- Keeps water and dust out of a robot's shoulder, under a round metal cap that is removed to reach the gear's screws.
- Datum: the shoulder axis and the flat seat that the cap is screwed down on, metal to metal.
- A rebate in the seat is 86 mm across and 1 mm deep. Inside it, an opening of 79 mm must stay clear for tools.
- The cap is a flat 3 mm aluminium plate held by only four M3 screws on a 91 mm circle, so it can't press hard.
- IP67, 0 to 45 °C. The cap may be refitted several times.
- 400 a year.

Four small screws and a thin cap call for a seal that closes under little force. That rules out solid rubber and points to closed-cell sponge.

The ring is 1.5 mm thick in a rebate 1 mm deep. When the cap meets its metal seat, the sponge is squeezed by a third, and no fitter can crush it further. It therefore springs back well enough for the cap to be refitted several times. Sponge that has been squeezed for years does take a set, so a ring that stays visibly thinner is replaced.

Its outside is 86 mm, so the rebate's wall centres it and no hole is needed for the screws, which lie farther out. Its inside is 79 mm, flush with the opening: the full 3.5 mm of the rebate seals, and nothing hangs in the way of a tool.

A laser cuts the ring from sheet in one piece.

The part in CadQuery (millimetres):

```python
"""J2 cap gasket, drawn where it lies in the robot: the shoulder axis (J2) runs along Y through x = 50, z = 457, and the cap's seat is at y = 112.9."""

import cadquery as cq

J2_X = 50
J2_Z = 457
FOAM_T = 1.5
COVER_GAP = 1
CHEEK_OUT = 117.5
CAP_T = 3
CAP_REBATE_D = 86
CAP_ROOM_D = 79
CAP_Y = CHEEK_OUT - CAP_T - 1.6

gasket = (
    cq.Workplane("XZ", origin=(J2_X, CAP_Y - COVER_GAP, J2_Z))
    .circle(CAP_REBATE_D / 2)
    .circle(CAP_ROOM_D / 2)
    .extrude(-FOAM_T)
)

result = gasket
```
